A plate-loaded leg machine for indoor gyms, 2,000 a year, needs the post that carries its swinging arm; it is welded to the flat top of a 75 mm wide base tube, leans 10° forward, and takes a 75 mm wide seat rail on its rear face. Measured up its centreline from the foot, an 18 mm hinge sleeve crosses it at 535.4 mm, 7.1 mm behind the centreline, a bumper plate sits on the front face at 343 mm with an M8 stud standing 8 mm out of its back, and two ears with 75 mm between them are welded to its sides, the upper corners of their ends at about 624 mm. The plates weigh 900 N and swing as far as 680 mm ahead of the post's foot.

The ears set the width at 75 mm, so I take 75 x 50 x 2 mild steel tube with the 50 mm side fore and aft. Taken as free-standing, its foot sees 900 N x 0.68 m = 612 Nm; over a section modulus of about 8 cm³ that is 77 MPa, so a 2 mm wall is enough.

It is sawn with a 10° mitre at the foot and square at the top. At 632 mm long it runs a few millimetres past the ears' upper corners, which leaves solid wall under the welds round their ends.

The hinge hole is 18.5 mm, for fit-up. Its centre is 0.25 mm high, so the sleeve lies on the hole's lower side at the right height. A 9 mm hole in the front wall only clears the bumper's stud. All holes are drilled in a jig, and the post is powder coated with the welded frame.

The part in CadQuery (millimetres):

```python
"""Front post."""

import math

import cadquery as cq

WALL = 2
CORNER = 4  # tube corners are round as rolled
TUBE_W, TUBE_H = 75, 50
M8_HOLE = 9
FIT_UP = 0.5  # a hole is so much larger than the tube or pin that goes in it
SOLE = 4
FRONT_X, FRONT_L, FRONT_LEAN = 446, 632, 10  # the post rises past the ears' ends, which are welded round both corners
BUMPER_AT = 343
HINGE_X, HINGE_Z = 360, 582.5  # the hinge sleeve's axis in the machine: x runs to the rear, z up from the floor
SLEEVE_D = 18

# the hinge's place along and across the leaning post
LEAN = math.radians(FRONT_LEAN)
DX, DZ = HINGE_X - FRONT_X, HINGE_Z - (SOLE + TUBE_H)
HINGE_ACROSS = DX * math.cos(LEAN) + DZ * math.sin(LEAN)
HINGE_ALONG = DZ * math.cos(LEAN) - DX * math.sin(LEAN)


def box_section(w, h, wall=WALL):
    outer = cq.Sketch().rect(w, h).vertices().fillet(CORNER)
    inner = cq.Sketch().rect(w - 2 * wall, h - 2 * wall).vertices().fillet(CORNER - wall)
    return outer, inner


outer, inner = box_section(TUBE_H, TUBE_W)
blank = cq.Workplane("XY", origin=(0, 0, -TUBE_W))
post = blank.placeSketch(outer).extrude(FRONT_L + TUBE_W).cut(
    blank.placeSketch(inner).extrude(FRONT_L + 2 * TUBE_W)
)

# the foot is sawn to the post's lean
drop = TUBE_H * math.tan(LEAN)
offcut = (
    cq.Workplane("XZ")
    .polyline([(-TUBE_H, drop), (TUBE_H, -drop), (TUBE_H, -2 * TUBE_W), (-TUBE_H, -2 * TUBE_W)])
    .close()
    .extrude(TUBE_W, both=True)
)
post = post.cut(offcut)

# a tube that is welded into a hole lies against its lower side
hinge_hole = (
    cq.Workplane("XZ")
    .center(HINGE_ACROSS, HINGE_ALONG + FIT_UP / 2)
    .circle((SLEEVE_D + FIT_UP) / 2)
    .extrude(TUBE_W, both=True)
)
bumper_hole = (
    cq.Workplane("YZ", origin=(-TUBE_H / 2, 0, BUMPER_AT))
    .circle(M8_HOLE / 2)
    .extrude(2 * WALL)
)

result = post.cut(hinge_hole).cut(bumper_hole)
```
